When a robot vacuum's dust bin is carried to the dustbin, dust must not fall back out of the opening through which it came. While the fan runs, air must still enter freely.

Measured from the opening's lower edge, on the inside of the bin's front wall:

- The opening is 48 wide and 13 high, with 2 mm corners.
- The wall is flat and leans 1°, its foot further into the bin. It is free for 13 mm below the opening, 22 mm above it and 18 mm to each side.
- Air enters at up to 1,000 Pa below room pressure. Behind the opening, 20 mm are free.
- Dust, hair, some damp.
- It closes by itself, in any robot, for years.
- 50,000 a year.

A hinge with a pin would clog with hair, so the part is one sheet of rubber that bends. EPDM stays supple for years and does not mind damp. As a plain rectangle it is cut from sheet on a steel-rule die.

It is 54 x 22 with 2 mm corners. It overlaps the opening by 3 on each side and 2 below, which is enough to seal without much edge to catch fluff. Above the opening it extends 7: the top 6 are stuck to the wall, and the 1 mm left is where it bends.

At 0.5 thick it weighs about 54 x 22 x 0.5 x 0.0012 = 0.7 g, or 0.007 N. Full suction on a closed opening gives 48 x 13 mm² x 1,000 Pa = 0.6 N, so air lifts it easily. How far it opens in normal flow is to be tested. With the fan off it hangs down onto the leaning wall and shuts.

The part in CadQuery (millimetres):

```python
"""Inlet flap. y points up, and the opening's lower edge is at y = 29; the face at z = 0.5 lies on the wall."""

import cadquery as cq

INLET = (24, 29, 42)

x1 = INLET[0] + 3
y0, y1 = INLET[1] - 2, INLET[2] + 7

result = (
    cq.Workplane("XY", origin=(0, y0, 0))
    .box(2 * x1, y1 - y0, 0.5, centered=(True, False, False))
    .edges("|Z")
    .fillet(2)
)
```
